- Job: carries the return station of a cable camera on its two guide ropes, and lets it slide up to 3 m along them while the haul loop is tensioned.
- Datum: the axis of the rope, a 12 mm aramid rope running level.
- The saddle lies on the face of a 20 mm aluminium wing. The wing has a slot 24 mm wide, open at the bottom, ending 12 mm above the datum.
- The wing has two M6 threads, 22 mm to each side of the datum and 20 mm above it. Its face reaches from 18 mm below the datum to 38 mm above, and 35 mm outward.
- The saddle goes on sideways, after the wings have been lowered over the ropes. The rope must then be shut in.
- Load: the station weighs about 65 kg on four saddles. Allow 320 N on any one.
- Outdoors, in rain. Eight a year.

The wing's slot is open downward, so the saddle's slot runs across it and opens to one side. Together they enclose the rope.

Acetal slides on the rope's fibres without cutting them and takes up little water. A flat 10 mm plate is enough: 320 N over 12 x 10 mm is 2.7 MPa. Laser cutting gives the outline of 70 x 50 mm and the slot, and the two 6.6 mm screw holes are drilled afterwards.

The slot is 13 mm wide. Its upper edge lies 6 mm above the datum, right on the rope, so the 1 mm of play is all underneath. Its round end lies 6.5 mm past the axis. Below the slot 11 mm of material remains, and nearly as much between the slot and the screw holes. Under the station's weight the rope therefore bears on plastic, 6 mm clear of the wing's metal.

CAD program (CadQuery, mm):

```python
"""Rope saddle. Its slot lies across the wing's, so that the two shut the rope in."""

import cadquery as cq

ROPE_D = 12
SADDLE = (70, 50, 10)
SADDLE_SCREW = (22, 20)
CLEAR = {3: 3.4, 4: 4.5, 5: 5.5, 6: 6.6, 8: 9, 10: 11, 12: 13.5, 16: 17.5}

SADDLE_SCREWS = [(s * SADDLE_SCREW[0], SADDLE_SCREW[1]) for s in (-1, 1)]

slot = ROPE_D + 1
rope_slot = (
    cq.Workplane("XY")
    .center(SADDLE[0] / 2, (ROPE_D - slot) / 2)
    .slot2D(SADDLE[0] + slot, slot)
    .extrude(SADDLE[2], both=True)
)

result = (
    cq.Workplane("XY")
    .center(0, SADDLE_SCREW[1] / 2 - 3)
    .box(*SADDLE)
    .edges("|Z")
    .fillet(6)
    .cut(rope_slot)
    .faces(">Z")
    .workplane(origin=(0, 0, 0))
    .pushPoints(SADDLE_SCREWS)
    .hole(CLEAR[6])
)
```
